Between the sliding carriage and the saddle of an exercise bike stands a short upright post. Datum: the carriage's flat top.

- The flat is about 24 mm wide; the carriage is 3 mm structural steel.
- A bought saddle clamp for 22.2 mm posts grips the upper end, from 29 mm up. The clamp is closed on top and seats at 57 mm.
- The rider's weight, 1,120 N, acts 62 mm behind the post's axis and varies with every pedal stroke.
- It must not loosen or bend in years of use in dry rooms.
- We need 40,000 a year.

The clamp sets the outside at 22.2 mm and the length at 57 mm, so wall and steel are what is left to choose.

The weight behind the axis bends the post by 1,120 x 0.062 = 69 N m, all of it felt at the weld on the carriage. With a 4.8 mm wall the section modulus is 963 mm³, and the stress 72 N/mm². A 1.9 mm wall would bring it to 122 N/mm². That is no danger to a single load, but it is a lot for a weld that is loaded at every stroke. The thick wall also resists the clamp's squeeze.

I use S355 tube, which matches the carriage's strength and welds well to it. Both ends are sawn square: the lower one stands on the carriage's flat with nearly 1 mm to spare on each side, and the upper one meets the clamp's closed top. It needs no other machining.

The model, in CadQuery:

```python
"""Saddle stub. z = 0 lies up in the saddle, 75.16 mm above the carriage's flat top, on which the stub stands."""

import cadquery as cq

INCH = 25.4
THICK = 3.04
HEAVY = 4.76
SEAT_RAIL_Z = 846
RAIL_H = 27
LINER = 2.8
CARRIAGE_H = RAIL_H + LINER + THICK
SADDLE_Z = 954
STUB_D = 0.875 * INCH
STUB_TOP = -18
STUB_BOTTOM = SEAT_RAIL_Z + CARRIAGE_H - SADDLE_Z

result = (
    cq.Workplane("XY", origin=(0, 0, STUB_BOTTOM))
    .circle(STUB_D / 2)
    .circle(STUB_D / 2 - HEAVY)
    .extrude(STUB_TOP - STUB_BOTTOM)
)
```
